We need the removable roof of a small racing quadcopter's electronics cage. It also steadies the leaning video board below it. Origin: the centre of the roof's underside, with y to the rear and z up.

- It rests on four 3.3 mm posts, tapped M2, at (±12, ±23).
- The video board is 0.8 mm thick and leans back 9 degrees. A part of it 7.4 mm wide comes up through the roof, centred on x = 0 and y = -17.85 at z = 0.75, and ends at z = 1.4. The roof must hold it fore and aft.
- From there a tab 5.4 mm wide continues upward and carries a 2.4 mm antenna stem. The antenna on the stem is much wider, and is already soldered on when the roof is fitted from behind.
- Propeller blades sweep above z = 6.
- A thumb may press anywhere with 25 N.
- Low mass matters. Carbon fibre can't be had.
- 10,000 pieces a year.

The antenna cannot pass through a closed hole, so the roof has a slot 6.2 mm wide, open at the front. The roof slides in from behind with the stem in this slot, then drops over the board. Two notches widen the slot to 8.6 mm at y = -17.85 and catch the board's 7.4 mm part. They are 1.2 mm long fore and aft, since the leaning board needs 0.8/cos 9° + 1.5 x tan 9° = 1.05 mm.

The plate is routed from phenolic laminate. Windows save mass and leave side strips 2.6 mm wide beside openings up to 19.4 mm long. A 25 N thumb bends such a strip with 25 x 19.4/8 = 61 N mm. At 1.5 mm thick that is 62 MPa; at 1 mm it would be 140 MPa, so the plate is 1.5 mm. Bending of the whole plate adds to this, so it needs a load test.

Ears of 2.1 mm radius carry the 2.2 mm screw holes. The weak spots are the 1.1 mm left between each notch and the window beside it, and the 2 mm spine between the rear windows. The spine is 17.6 mm long, and the thumb bends it with 25 x 17.6/8 = 55 N mm, which is 73 MPa. The strip between the stem's slot and the window is 16.8 mm long, with its notch 4.95 mm from the front end. Pressed at the notch, it takes 2 x 25 x 4.95² x 11.85²/16.8³ = 36 N mm there, which is 88 MPa on 1.1 mm, if both ends are held rigidly. But the front end hangs on the roof's open front, to one side of its post, and gives. If it tilted freely, it would carry 25 x 11.85² x (3 x 16.8 - 11.85)/(2 x 16.8³) = 14.3 N, and the notch would take 14.3 x 4.95 = 71 N mm, which is 171 MPa. The truth lies between. Phenolic laminate breaks at about 100 to 140 MPa, by grade, so a notch as drawn may crack under the thumb, and the spine has little left for the bending of the whole plate. The window's edge must move from x = ±5.4 to ±6.4, which leaves 2.1 mm and 46 to 90 MPa and adds about 0.1 g. The load test must press on the spine and at the notches too.

The model, in build123d:

```python
"""Top plate."""

import math
from build123d import *

CORNER_R = 0.55  # inside corners for the 1 mm router
FLAT_T = 1
ROOF_T = 1.5
FLOOR_Z = 8
DECK_Z = FLOOR_Z + FLAT_T
POST_L = 19.5
POST_X, POST_Y = 12, 23
ROOF_Z = DECK_Z + POST_L
EAR_R = 2.1
SCREW_HOLE_D = 2.2
CAGE_HALF = 11
ROOF_END, ROOF_SLOT = 30.5, 3.1
ROOF_EDGE = [(0, -7), (ROOF_SLOT, -7), (ROOF_SLOT, -24.5), (5, -ROOF_END), (8.8, -ROOF_END), (CAGE_HALF, -24.5), (CAGE_HALF, 24.5), (9.3, ROOF_END), (0, ROOF_END)]
ROOF_WINDOWS = [
    [(1, 9.6), (8.3, 3.2), (8.3, 22.5), (6.8, 27.2), (1, 27.2)],
    [(1, 3.2), (1, -1.8), (5.4, -6), (5.4, -22.8), (6.9, -25.4), (8.4, -22.8), (8.4, -3.4)],
]
CAMERA_AT, CAMERA_TILT = (0, -24.5, 10.9), 9
VIDEO_T = 0.8
BOARD_GAP = 2.5
TX_Z = -2 * VIDEO_T - BOARD_GAP
KEY_W = 7.4
KEY_SLOT = 1.2


def flipped(points):
    """The other half of a symmetric outline, in the same sense of travel."""
    return [(-x, y) for x, y in reversed(points) if x]


def whole(half):
    return [p for p in half if p[0]] + flipped(half)


def routed(sketch):
    """The outline with every inside corner rounded to suit the cutter."""
    face, corners = sketch.faces()[0], []
    for corner in face.vertices():
        at = Vector(corner)
        inside = sum(face.is_inside(at + Vector(0.05, 0, 0).rotate(Axis.Z, 15 * k + 3)) for k in range(24))
        if inside > 13:
            corners.append(corner)
    return face.fillet_2d(CORNER_R, corners)


def cage_outline(half, windows):
    """A flat plate with an ear at each post, and its windows on both sides of the spine."""
    with BuildSketch() as outline:
        Polygon(*whole(half), align=None)
        with GridLocations(2 * POST_X, 2 * POST_Y, 2, 2):
            Circle(EAR_R)
        for window in windows:
            Polygon(*window, align=None, mode=Mode.SUBTRACT)
            Polygon(*flipped(window), align=None, mode=Mode.SUBTRACT)
    return routed(outline.sketch)


def transmitter_y(z):
    """Where the middle of the leaning video board passes the height z above the craft's feet; the roof's underside is at ROOF_Z."""
    tilt = math.radians(CAMERA_TILT)
    return CAMERA_AT[1] + (z - CAMERA_AT[2]) * math.tan(tilt) - (TX_Z + VIDEO_T / 2) / math.cos(tilt)


with BuildPart() as plate:
    with BuildSketch():
        add(cage_outline(ROOF_EDGE, ROOF_WINDOWS))
        with Locations((0, transmitter_y(ROOF_Z + ROOF_T / 2))):
            SlotCenterToCenter(KEY_W, KEY_SLOT, mode=Mode.SUBTRACT)
    extrude(amount=ROOF_T, dir=(0, 0, 1))
    with GridLocations(2 * POST_X, 2 * POST_Y, 2, 2):
        Hole(SCREW_HOLE_D / 2)

result = plate.part
```
